- Last gear of a small greased gear train; it turns the half shaft that drives a track.
- Datum: the inner face of a fixed collar on the half shaft, 2.2 mm across. Distances run inward from it.
- The shaft is 1.5 mm steel, knurled beside the collar.
- Driving pinion: 9 teeth, module 0.3, 20 degrees, profile shift +0.4, tip radius 1.73 mm. Its axis is parallel, 4.4 mm away.
- The pinion's teeth run from the datum to 2.6 mm. There a larger wheel of radius 3.27 mm begins on the same axis, and both gears float by a tenth or two.
- Reduction: 20 to 9.
- The housing's floor lies 3.8 mm from the shaft's axis.
- Torque: 7.4 mN m at 293 rpm, 15 mN m when the track is held.
- Make 4,000 a year.

The ratio asks for 20 teeth. At module 0.3 that is a pitch radius of 3.0 mm. A profile shift of -0.1 suits the pinion's +0.4 at 4.4 mm centres, and puts the tips at 3.27 mm, 0.5 mm clear of the floor.

Stall puts 15 / 3.0 = 5 N on a tooth, the highest tooth load in the train, so the face is as wide as the room allows. It is 2.2 mm, which leaves 0.4 mm to the neighbouring wheel for the floats.

Acetal is moulded with the teeth finished. It takes up little water, so the 1.48 mm bore keeps its grip on the 1.5 mm shaft, and the knurl carries the torque. The gear is pressed on until it meets the collar, which sets its place. A ring-shaped well, 0.35 mm deep in the inner face, holds the gate's stub below the surface.

CAD program (build123d, mm):

```python
"""Output gear. Its inner face lies on z = 0; the face at z = 2.2 meets the shaft's collar, the brief's datum."""

from math import acos, cos, pi, radians, sin, tan
from build123d import *

SIDES = (-1, 1)  # left, right
CORNER_R = 0.3  # default radius in face_on; no corner of this gear is rounded
PRESS = 0.02
MODULE, PRESSURE_ANGLE = 0.3, 20
WHEEL_TEETH = 20
WHEEL_SHIFT = -0.1
DEDENDUM = 1.35
THINNING = 0.04
OUTPUT_FACE = 2.2
WELL_R, WELL_DEPTH = (1.3, 2.1), 0.35  # the sunk web of each wheel, which takes the gate's stub
SHAFT_D = 1.5


def face_on(plane, points, rounded=(), radius=CORNER_R):
    """A polygon, with some of its corners rounded."""
    with BuildSketch(plane) as outline:
        Polygon(*points, align=None)
        if rounded:
            fillet([v for v in outline.vertices() if any((Vector(v) - Vector(*at)).length < 0.001 for at in rounded)], radius)
    return outline.sketch


def turned(profile, rounded=()):
    """An (r, z) outline revolved about z, with some of its corners rounded."""
    with BuildPart() as body:
        revolve(face_on(Plane.XZ, profile, rounded), Axis.Z)
    return body.part


def gear_face(teeth, shift, z, turn=0, tip=None):
    """An involute outline at height z, with a tooth on the x axis before it is turned."""
    pitch_r, alpha = MODULE * teeth / 2, radians(PRESSURE_ANGLE)
    base, root, tip = pitch_r * cos(alpha), pitch_r + (shift - DEDENDUM) * MODULE, tip or pitch_r + (shift + 1) * MODULE
    involute = lambda angle: tan(angle) - angle
    thick = MODULE * (pi / 2 + 2 * shift * tan(alpha)) - THINNING
    half = lambda r: thick / 2 / pitch_r + involute(alpha) - involute(acos(min(base / r, 1)))
    at = lambda r, angle: (r * cos(angle), r * sin(angle))
    with BuildSketch(Plane.XY.offset(z)) as outline:
        with BuildLine():
            for k in range(teeth):
                middle, step = radians(turn) + 2 * pi * k / teeth, 2 * pi / teeth
                for way in SIDES:
                    Line(at(root, middle + way * half(base)), at(base, middle + way * half(base)))
                    ThreePointArc(*[at(r, middle + way * half(r)) for r in (base, base + 0.4 * (tip - base), tip)])
                ThreePointArc(at(tip, middle - half(tip)), at(tip, middle), at(tip, middle + half(tip)))
                ThreePointArc(at(root, middle + half(base)), at(root, middle + step / 2), at(root, middle + step - half(base)))
        make_face()
    return outline.sketch


def bore_through(d, z0, z1):
    """A bore on the z axis with a lead-in at each end."""
    r = d / 2
    return turned([(0, z0), (r + 0.1, z0), (r, z0 + 0.15), (r, z1 - 0.15), (r + 0.1, z1), (0, z1)])


def gate_well(z):
    """The sunk web in a wheel's inner face, which lies at z."""
    hub, rim = WELL_R
    return turned([(hub - 0.05, z), (rim + 0.05, z), (rim - 0.05, z + WELL_DEPTH), (hub + 0.05, z + WELL_DEPTH)])


with BuildPart() as gear:
    extrude(gear_face(WHEEL_TEETH, WHEEL_SHIFT, 0, 180 / WHEEL_TEETH), amount=OUTPUT_FACE)
    add(bore_through(SHAFT_D - PRESS, 0, OUTPUT_FACE), mode=Mode.SUBTRACT)
    add(gate_well(0), mode=Mode.SUBTRACT)

result = gear.part
```
